For a drone's plug-in stabiliser, design the rib that closes its left end. The joint passes 80 N between the skins and two tubes, and latches pull it shut. Volume is 120 a year.

All x are measured back from the nose, on the chord line. The chord is 308 mm and the section symmetrical, with half-depths of 3.0, 3.9, 4.8, 5.0, 4.85, 4.4 and 3.7 % at 5, 10, 20, 30, 40, 50 and 60 %, then straight from 68 % at 5° to 1 mm. Skin and glue take 0.85 mm on each face.

Tubes of 16 mm at x = 67 and 10 mm at x = 205 are glued in. A 22 × 9 mm plug, 10 mm deep, sits at x = 121. An elevator web stands behind x = 223; its front face is square to the upper skin there, so it leans 5°, top aft. Latches on the upper skin at x = 46 and 186 have 2.2 × 9.5 mm screws, 10 and 24 mm inboard of the seam; the rib's face is 0.3 mm inboard of it.

The inner latch screws sit 24 mm from the seam, and that sets the shape: the rib needs to be deep there and shallow elsewhere. Sintered PA12 allows both in one piece.

The end wall is 2.5 mm thick. A flange of 1.4 mm runs 17 mm inboard round the section, to glue the skins on. Only under the two latches do pads run on to 31 mm. They are 23 mm wide, reach 11 mm below the skin's outside, and have 1.75 mm pilot holes, so that the screws hold in solid nylon and not in the skin.

The tubes sit in collars with about 2 mm of wall, which pass the 80 N into the flange. Their bores are 0.3 mm over size for glue. The plug has a seat of its own, 10 mm deep. Two windows of 18 and 16 mm lighten the wall between tubes and plug. The rear end follows the elevator web's lean.

CAD program (FreeCAD, mm):

```python
"""Stabiliser end rib left, drawn in its place in the aircraft: x forward, y to the left, z up.
The section's nose is at x = -1491, z = 836.5, so that the brief's x = 67 is drawn at -1558. The rib's outer face is at y = 446.1, and inboard is toward -y."""

import math
import FreeCAD as App
import Part
from FreeCAD import Vector

FOIL_SKIN = 0.7
BOND = 0.15
EDGE = 1.0
PLY = 3
PILOT = {2.2: 1.75, 2.9: 2.3, 3.5: 2.8}  # holes for thread-forming screws
TAIL_SIDE = (((1.25, 1.6), (5, 3.0), (10, 3.9), (20, 4.8), (30, 5.0), (40, 4.85), (50, 4.4), (60, 3.7)), 68, 5)
SEAM = 0.3
STAB_TUBES = ((16, 14.2, 892), (10, 8.2, 892))
END_RIB = (2.5, 17, 31)
COLLAR = 2
PLUG = (22, 9, 10)
TAIL_CHORD, TAIL_FLAP, FIN_ROOT, FIN_LENGTH, FIN_CANT, FIN_SWEEP, SHOULDER_R = 308, 80, (-1431, 634, 503), 280, 19, 10.2, 102
SHOULDER_TURN = 90 - FIN_CANT
STAB_LATCH_XS = (-1537, -1677)
STAB_SPAR_XS = (-1558, -1696)
STAB_LOOM_X = -1612
HINGE_DEPTH = 4.5
HINGE_GAP = 1.2
LATCH_SET, LATCH_HOLES = (16, 8), ((-8, 0), (6, 0))  # middles of a latch and its keeper from the seam
LATCH_SCREW, LATCH_PAD = 9.5, 11  # length of their screws, and depth of the pads that take them


def sin(degrees):
    return math.sin(math.radians(degrees))


def cos(degrees):
    return math.cos(math.radians(degrees))


def tan(degrees):
    return math.tan(math.radians(degrees))


def block(xs, ys, zs):
    return Part.makeBox(*(abs(b - a) for a, b in (xs, ys, zs)), Vector(min(xs), min(ys), min(zs)))


def rod(d, start, end):
    run = Vector(*end) - Vector(*start)
    return Part.makeCylinder(d / 2, run.Length, Vector(*start), run)


def spline(points, first, last, knots):
    """The smooth cubic through the points at these knots, with the first and last derivatives given."""
    n = len(points) - 1
    gaps = [b - a for a, b in zip(knots, knots[1:])]
    shares, slopes = [0.0], [first]
    for i in range(1, n):
        a, b = gaps[i - 1], gaps[i]
        pull = (points[i] - points[i - 1]) * (3 * b / a) + (points[i + 1] - points[i]) * (3 * a / b)
        pivot = 2 * (a + b) - b * shares[-1]
        slopes.append((pull - slopes[-1] * b) * (1 / pivot))
        shares.append(a / pivot)
    slopes.append(last)
    for i in range(n - 1, 0, -1):
        slopes[i] = slopes[i] - slopes[i + 1] * shares[i]

    poles = [points[0]]
    for i in range(n):
        poles.append(points[i] + slopes[i] * (gaps[i] / 3))
        poles.append(points[i + 1] - slopes[i + 1] * (gaps[i] / 3))
    poles.append(points[n])
    curve = Part.BSplineCurve()
    curve.buildFromPolesMultsKnots(poles, [4] + [2] * (n - 1) + [4], knots, False, 3)
    for i in range(2, n + 1):
        curve.removeKnot(i, 1, 1e-6)
    return curve


def foil_side(side, chord, inset, end=None):
    """One side of an aerofoil, x aft and y outward: its curve from the nose, and the straight run to end."""
    table, straight, angle = side
    slope = tan(angle)
    height = lambda u: EDGE + (chord - u) * slope
    stations = [0, *(s / 100 for s, _ in table), straight / 100]
    points = [Vector(0, 0, 0), *(Vector(s * chord / 100, h * chord / 100, 0) for s, h in table)]
    points.append(Vector(stations[-1] * chord, height(stations[-1] * chord), 0))
    roots = [s ** 0.5 for s in stations]
    curve = spline(points, Vector(0, points[1].y / roots[1], 0), Vector(1, -slope, 0) * (2 * roots[-1] * chord), roots)
    runs = [0.12 * k / 18 + 0.88 * (k / 18) ** 2.2 for k in range(19)]
    length = curve.length()
    points, tangents = [], []
    for r in runs:
        u = curve.parameterAtDistance(length * r, curve.FirstParameter) if r else curve.FirstParameter
        point, tangent = curve.getD1(u)
        tangent.normalize()
        points.append(point + tangent.cross(Vector(0, 0, 1)) * inset)
        tangents.append(tangent)
    curve = spline(points, tangents[0] * length, tangents[-1] * length, runs)
    end = end or chord
    return curve, Part.LineSegment(points[-1], Vector(end, height(end) - inset * math.hypot(1, slope), 0))


def foil(side, chord, inset=0.0, end=None):
    """The whole section."""
    curve, run = foil_side(side, chord, inset, end)
    upper = [curve.toShape(), run.toShape()]
    lower = [edge.rotated(Vector(0, 0, 0), Vector(1, 0, 0), 180) for edge in upper]
    tip = run.EndPoint
    back = Part.makeLine(tip, Vector(tip.x, -tip.y, 0))
    return Part.Wire([*upper, back, *lower[::-1]])


def tail_station(run, turned=0.0):
    """The nose of the tail's section, run up the left fin and then turned round its shoulder."""
    cant = FIN_CANT + turned
    y = FIN_ROOT[1] - run * sin(FIN_CANT) + SHOULDER_R * (cos(cant) - cos(FIN_CANT))
    z = FIN_ROOT[2] + run * cos(FIN_CANT) + SHOULDER_R * (sin(cant) - sin(FIN_CANT))
    return FIN_ROOT[0] - (z - FIN_ROOT[2]) * tan(FIN_SWEEP), y, z


STAB_X, STAB_Y, STAB_Z = tail_station(FIN_LENGTH, SHOULDER_TURN)


def stab_station(y):
    return App.Placement(Vector(STAB_X, y, STAB_Z), App.Rotation(Vector(-1, 0, 0), Vector(0, 0, 1), Vector(0, 1, 0), "ZXY"))


def stab_body(y0, y1, inset=0.0, short=0.0):
    section = foil(TAIL_SIDE, TAIL_CHORD, inset, TAIL_CHORD - short)
    return Part.makeLoft([section.transformed(stab_station(y).toMatrix()) for y in (y0, y1)], True, True)


def latch_place(x):
    """The place of a draw latch on the upper skin, bedded on sealant: x across the seam, z outward."""
    curve = foil_side(TAIL_SIDE, TAIL_CHORD, 0)[0]
    low, high = curve.FirstParameter, curve.LastParameter
    for _ in range(50):
        middle = (low + high) / 2
        if curve.value(middle).x < STAB_X - x:
            low = middle
        else:
            high = middle
    point, tangent = curve.getD1(low)
    normal = Vector(tangent.y, 0, tangent.x).normalize()
    across = Vector(0, 1, 0)
    at = Vector(x, STAB_Y - LATCH_SET[0], STAB_Z + point.y)
    return App.Placement(at + normal * BOND, App.Rotation(across, normal.cross(across), normal, "ZXY"))


STAB_LATCHES = [latch_place(x) for x in STAB_LATCH_XS]


def bores(places, holes, d, depth, proud=2.0):
    """Drilled holes that enter at these places."""
    return [rod(d, (x, y, proud), (x, y, -depth)).transformed(place.toMatrix()) for place in places for x, y in holes]


RIB_INSET = FOIL_SKIN + BOND


def end_rib(y, inward, short, tubes, latches, plug, windows):
    """A flanged rib at a transport joint, with collars for the tubes, pads for the latches and a seat for the plug."""
    web, flange, pad = (y + inward * size for size in END_RIB)
    beyond = pad + inward
    kept = [rod(tube[0] + 2 * COLLAR, (x, y, z), (x, flange, z)) for (x, z), tube in tubes]
    kept += [block((-17, 17), (-11.5, 11.5), (3, -LATCH_PAD)).transformed(place.toMatrix()) for place in latches]
    kept.append(block((plug[0] - PLUG[0] / 2 - 2, plug[0] + PLUG[0] / 2 + 2), (y, y + inward * PLUG[2]), (plug[1] - PLUG[1] / 2 - 2, plug[1] + PLUG[1] / 2 + 2)))

    rib = stab_body(*sorted((y, pad)), RIB_INSET, short)
    rib = rib.cut(stab_body(*sorted((web, beyond)), RIB_INSET + 1.4, short + 2).cut(kept))
    rib = rib.cut(block((-2000, 10), (flange, beyond), (500, 900)).cut(kept))

    holes = [rod(tube[0] + 2 * BOND, (x, y - 40, z), (x, y + 40, z)) for (x, z), tube in tubes]
    holes.append(block((plug[0] - PLUG[0] / 2 - BOND, plug[0] + PLUG[0] / 2 + BOND), (y - 40, y + 40), (plug[1] - PLUG[1] / 2 - BOND, plug[1] + PLUG[1] / 2 + BOND)))
    holes += [rod(d, (x, y - 40, z), (x, y + 40, z)) for x, z, d in windows]
    rib = rib.cut(holes).removeSplitter()
    return rib.cut(bores(latches, LATCH_HOLES, PILOT[2.2], LATCH_SCREW))


STAB_PLUG_AT = (STAB_LOOM_X, STAB_Z)
STAB_SPARS = [((x, STAB_Z), tube) for x, tube in zip(STAB_SPAR_XS, STAB_TUBES)]


def behind_fixed_face(ahead=0.0):
    """The room behind the face that the elevator is hinged to, which stands square to the upper skin."""
    angle = TAIL_SIDE[2]
    nose = Vector(STAB_X - TAIL_CHORD + TAIL_FLAP, STAB_Y, STAB_Z + EDGE + TAIL_FLAP * tan(angle))
    forward, up = Vector(cos(angle), 0, sin(angle)), Vector(-sin(angle), 0, cos(angle))
    place = App.Placement(nose - up * HINGE_DEPTH + forward * (HINGE_GAP + ahead), App.Rotation(Vector(0, 1, 0), -angle))
    return block((-40, 0), (-60, 60), (-50, 50)).transformed(place.toMatrix())


def make_stabiliser_end_rib_left():
    rib = end_rib(STAB_Y - SEAM, -1, TAIL_FLAP, STAB_SPARS, STAB_LATCHES, STAB_PLUG_AT, ((-1584, STAB_Z, 18), (-1645, STAB_Z, 16)))
    return rib.cut(behind_fixed_face(PLY + 0.05)).removeSplitter()


result = make_stabiliser_end_rib_left()
Part.show(result)
```
